Design the rear wall of an electronics box that stands on a robot's flat chassis plate, 180 mm wide and 49 mm high. Measure from the plate's top and the wall's middle, left positive. The box's 3 mm floor lies on the plate and has one tab, 24 mm long, at the middle of this wall. The 3 mm side walls stand out in the second, fourth and sixth of seven 7 mm steps. Two brackets inside carry the lid; each takes an M3 bolt at ±79 mm, 39.5 mm up. A single sensor wire, 1.2 mm thick, comes in from outside at -27 mm, 5 mm up. A magazine tower, reaching to ±15 mm, stands 1 mm behind the wall and lifts out upwards, so nothing may project there. The lid rests on the wall's upper edge and presses on it with up to 20 N when its switch is used. One is needed a year, for indoor use.

Nothing may stand out towards the tower, so every joint here is a cut in a flat sheet. I take 3 mm MDF, laser-cut to 180 × 49 mm.

A slot 24.1 mm long and 3 mm high at the lower edge takes the floor's tab and places the wall along the floor. Notches in the second, fourth and sixth steps of both ends take the side walls' fingers, with 0.1 mm for glue. Two 3.4 mm holes pass the bracket bolts; at ±79 mm their heads are far from the tower.

The sensor wire gets a notch in the lower edge, 4 mm wide and 7 mm high. The box's floor closes off its lowest 3 mm from inside, which leaves a 4 × 4 mm passage round the 1.2 mm wire.

CAD program (FreeCAD, mm):

```python
"""Box rear."""

import FreeCAD as App
import Part
from FreeCAD import Vector

T = 3  # MDF sheet
PLAY = 0.1  # glue line in fingers and tenons
M3_HOLE = 3.4
PLATE_W = 180
SIDE_Y = PLATE_W / 2
ANGLE_HOLE = 9.5
BOX_H = 49
BOX_FINGERS = 7
FLOOR_TAB = 24
BRACKET_Y = 79
WIRE_NOTCH_Y, WIRE_NOTCH_W, WIRE_NOTCH_H = -27, 4, 7


def rectangle(u0, u1, v0, v1):
    return Part.makeBox(u1 - u0, v1 - v0, T, Vector(u0, v0, 0))


def holes(points, d):
    return [Part.makeCylinder(d / 2, T, Vector(u, v, 0)) for u, v in points]


def gaps(start, length, count, first):
    """Every second finger of a joint, from the first (0) or the second (1), with room for the mating finger."""
    step = length / count
    return [(start + k * step - PLAY / 2, start + (k + 1) * step + PLAY / 2) for k in range(first, count, 2)]


def notch_edges(left, right, spans):
    """Finger gaps, one sheet deep, in both upright edges of a panel."""
    notches = []
    for v0, v1 in spans:
        notches.append(rectangle(left, left + T, v0, v1))
        notches.append(rectangle(right - T, right, v0, v1))
    return notches


def box_end(tabs):
    panel = rectangle(-SIDE_Y, SIDE_Y, 0, BOX_H)
    cuts = notch_edges(-SIDE_Y, SIDE_Y, gaps(0, BOX_H, BOX_FINGERS, 1))
    for y in tabs:
        cuts.append(rectangle(y - (FLOOR_TAB + PLAY) / 2, y + (FLOOR_TAB + PLAY) / 2, 0, T))
    cuts += holes([(y, BOX_H - ANGLE_HOLE) for y in (-BRACKET_Y, BRACKET_Y)], M3_HOLE)
    return panel.cut(cuts)


wall = box_end([0])
wall = wall.cut(rectangle(WIRE_NOTCH_Y - WIRE_NOTCH_W / 2, WIRE_NOTCH_Y + WIRE_NOTCH_W / 2, 0, WIRE_NOTCH_H))

result = wall
Part.show(result)
```
